- Closes the top of a press cylinder and lets the oil in.
- Datum: the barrel's upper end face, on its axis.
- Barrel: 100 mm bore. Its top 14 mm is a nose of 108.94 mm with an O-ring groove 6.5 to 11.5 mm below the end. The nose's outer edge is cut back to 103.5 mm at the end. An M125 x 2 male thread lies 24 to 54 mm below the end. A drain port in its side, 313 mm below the end, faces the rear, 25° toward the left, in the press.
- The piston's 40 mm crown comes to rest against this part.
- Oil: 624 bar in use, relief at 650, through a hose with a G1/4 male end and face seal. The hose end stands 45 mm out from its seat and points to the left, 25° toward the front.
- Room: a sheet cover 28 mm above the datum when the cylinder is raised; walls 87 mm from the axis, front and rear.
- Occasional full-force pressings, indoors.
- 600 a year.

The pressure reaches out to the seal, so the cap is pushed off with 62.4 MPa x 9,331 mm² = 582 kN. It screws over the barrel, where a weld would distort the honed bore.

The skirt is 138 mm outside. Its weakest ring, beside the 125.5 mm relief, has 2,587 mm² and 225 MPa. The relief starts with a 6 mm radius, and the floor meets the 109 mm sealing bore in a 2.5 mm one, which the barrel's cut-back edge clears. I expect a local peak near 700 MPa at the fillet, hence 42CrMo4, turned and hardened to 36 HRC. The sealing bore is ground afterwards.

The floor is 27 mm thick and stays under the cover. There is no height for a hose on top, so the G1/4 port enters from the side, and a 6 mm drilling leads down 35 mm from the axis, where the resting crown can't cover it.

A port made before the cap is fitted could point anywhere once the cap is screwed home. Facing the front or rear wall it would leave 87 - 61 = 26 mm for the 45 mm hose end, 19 too few. I don't rely on timed thread starts, since 0.1 mm along the thread turns the port by 18°. Instead the port and its drillings are made last. The hardened and ground cap is screwed home on its own barrel, without the O-ring and at the final torque, and marked a quarter turn from the barrel's drain port, counter-clockwise seen from above, where it will face left, 25° toward the front, in the press. It comes off again to be drilled and threaded at the mark, with carbide tools at 36 HRC, then deburred and washed. Cap and barrel carry the same number and stay a pair; a spare cap has to be marked on its barrel in the same way.

The part in CadQuery (millimetres):

```python
"""Cylinder cap. From its floor, which is screwed home on the barrel's end. The skirt bears 225 MPa, and 700 at the foot of its wide fillet"""

import cadquery as cq

G14 = 13.16
PORT_DRILLED = 17
PORT_SEAT = 23
OIL_WAY = 7
BARREL_D = 122
MOUNT_THREAD = 125
CAP_D = 138
CAP_H = 27
CAP_FLAT = 61
CAP_FEED = 35
CAP_WAY = 6
CAP_FILLET, CAP_RELIEF, CAP_RELIEF_R, CAP_THREAD_L = 2.5, 10, 6, 30
NOSE_D = 109
NOSE_L = 14
CAP_PORT = CAP_H / 2
CAP_SKIRT = NOSE_L + CAP_RELIEF + CAP_THREAD_L


def blind_hole(d, depth, plane, at):
    """Ends in the drill's point. Runs along the plane's y."""
    return (
        cq.Workplane(plane, origin=at)
        .polyline([(0, 0), (d / 2, 0), (d / 2, depth), (0, depth + 0.3 * d)])
        .close()
        .revolve(360, (0, 0, 0), (0, 1, 0))
    )


CAP_MOUTH = (0, -CAP_FLAT, CAP_PORT)

relief = MOUNT_THREAD + 0.5
part = (
    cq.Workplane("XZ")
    .moveTo(0, 0)
    .lineTo(NOSE_D / 2 - CAP_FILLET, 0)
    .tangentArcPoint((NOSE_D / 2, -CAP_FILLET), relative=False)
    .lineTo(NOSE_D / 2, 1.8 - NOSE_L)
    .lineTo((NOSE_D + 1.4) / 2, -NOSE_L)
    .lineTo(relief / 2 - CAP_RELIEF_R, -NOSE_L)
    .tangentArcPoint((relief / 2, -NOSE_L - CAP_RELIEF_R), relative=False)
    .lineTo(relief / 2, 0.25 - NOSE_L - CAP_RELIEF)
    .lineTo(MOUNT_THREAD / 2, -NOSE_L - CAP_RELIEF)
    .lineTo(MOUNT_THREAD / 2, -CAP_SKIRT)
    .lineTo(CAP_D / 2, -CAP_SKIRT)
    .lineTo(CAP_D / 2, -4)
    .lineTo(BARREL_D / 2, CAP_H)
    .lineTo(0, CAP_H)
    .close()
    .revolve(360, (0, 0, 0), (0, 1, 0))
)
part = part.faces("<Z").edges(cq.selectors.RadiusNthSelector(-1)).chamfer(1)

# Port and drillings are made last, at a mark set with the cap screwed home on its own barrel
mouth = cq.Workplane("XZ", origin=CAP_MOUTH)
part = part.cut(mouth.circle(PORT_SEAT / 2).extrude(CAP_D / 2 - CAP_FLAT))
part = part.cut(mouth.circle(G14 / 2).extrude(-PORT_DRILLED))  # G1/4 port
part = part.cut(blind_hole(OIL_WAY, CAP_FLAT - CAP_FEED + 4, "XY", CAP_MOUTH))
part = part.cut(blind_hole(CAP_WAY, CAP_PORT, "XZ", (0, -CAP_FEED, 0)))

result = part
```
